Needed: the pivot bearing for the thumb of a prosthetic hand, 400 a year. The thumb swings 31° on a fixed, hardened 4.93 mm shaft between two frame plates 20.2 mm apart.

From the front plate's inner face:
- The thumb, an aluminium blade with a 7.00 mm hole, lies at 5.9 to 9.4 mm.
- Behind it, a tubular nut, M7 × 0.5 and 8.4 mm across, reaches to 20.05 mm. It clamps the blade with about 1,000 N. Its first 1.5 mm has no thread.
- The link that works the thumb pushes at 13.75 mm, well behind the blade. It pushes with 455 N in a full grip and 900 N when the hand is forced open.

The shaft then carries 540 N and 1,120 N. The thumb must not rock on it. End play at the front plate is 0.1 to 0.2 mm. Grease, no seal.

The link pushes 6.1 mm behind the middle of the blade. A bearing only as long as the blade would rock, so this one runs on through the nut, from 0.15 to 19.75 mm. The link's plane then lies 6 mm inside its rear end. At 1,120 N the bore sees 1,120 / (5 × 19.6) = 11.4 MPa on average. The load centres 900 × 6.1 / 1,120 = 4.9 mm behind the middle of the blade, and so 2.6 mm behind the middle of the bearing. The rear end therefore sees 11.4 × (1 + 6 × 2.6 / 19.6) = 20 MPa, which greased brass on a hardened shaft still bears at so slow a swing. Brass C360 also turns and threads cleanly.

An 8.4 mm collar, 5.75 long, sets the distance to the front plate and is the shoulder that the nut clamps against. The sleeve is 7.04 mm across in the blade, for a press fit, and 7.0 mm behind it. That tail carries the M7 × 0.5 thread over its last 9.35 mm. The fine pitch leaves most of the 1 mm wall whole. The tail ends 0.3 mm inside the nut, so only the nut faces the rear plate.

The model, in build123d:

```python
"""Thumb bush. Runs right through the tubular nut. z = 0 is the collar's front face, 0.15 behind the front plate's inner face; +z points to the rear"""

from math import atan2, cos, degrees, radians, sin
from build123d import *

def polar(radius, angle, about=(0, 0)):
    return (about[0] + radius * cos(radians(angle)), about[1] + radius * sin(radians(angle)))


def heading(start, end):
    return degrees(atan2(end[1] - start[1], end[0] - start[0]))


EDGE = 0.3  # broken edges and lead-ins
FINE = 0.15  # the same on small parts
PRESS = 0.04  # press fits of the small bushes, added to their outside
END_PLAY = 0.15  # at each end of a digit or a gear shaft
FRONT_Y, REAR_Y = -20.2, 8  # the plates' inner faces
DIGIT_T = 3.5
THUMB_Y = -14.3
SHAFT_D = 5
BUSH_D, BUSH_SLEEVE = 8.4, 7
BUSH_SEAT = DIGIT_T - FINE  # the length that is pressed into a digit
JOG = 8  # at the thumb the rear plate's inner face lies this far forward of REAR_Y
THUMB_SPACER_L = REAR_Y - JOG - THUMB_Y - DIGIT_T - END_PLAY  # the tubular nut's length
THUMB_BUSH = (THUMB_Y - FRONT_Y - END_PLAY, DIGIT_T + THUMB_SPACER_L - EDGE, BUSH_SLEEVE)


def chamfered(corners):
    """An outline of corners (r, z) or (r, z, chamfer), with the chamfers cut."""
    points = []
    for k, (r, z, *size) in enumerate(corners):
        neighbours = (corners[k - 1], corners[(k + 1) % len(corners)])
        points += [polar(size[0], heading((r, z), other), (r, z)) for other in neighbours] if size else [(r, z)]
    return points


def half_section(corners):
    """The sketch that a turned piece is revolved from."""
    with BuildSketch() as section:
        Polygon(*chamfered(corners), align=None)
    return Plane.XZ * section.sketch


def bush_section(collar, sleeve, tail):
    r = (BUSH_SLEEVE + PRESS) / 2
    return [(SHAFT_D / 2, 0, FINE), (BUSH_D / 2, 0, FINE), (BUSH_D / 2, collar, FINE), (r, collar), (r, collar + BUSH_SEAT - FINE), (tail / 2, collar + BUSH_SEAT),
            (tail / 2, collar + sleeve, EDGE), (SHAFT_D / 2, collar + sleeve, FINE)]


def pivot_bush(collar, sleeve, tail):
    """The collar is the spacer. The sleeve is pressed into the digit only; what lies behind it slides or screws on"""
    with BuildPart() as bush:
        revolve(half_section(bush_section(collar, sleeve, tail)), Axis.Z)
    return bush.part


result = pivot_bush(*THUMB_BUSH)
```
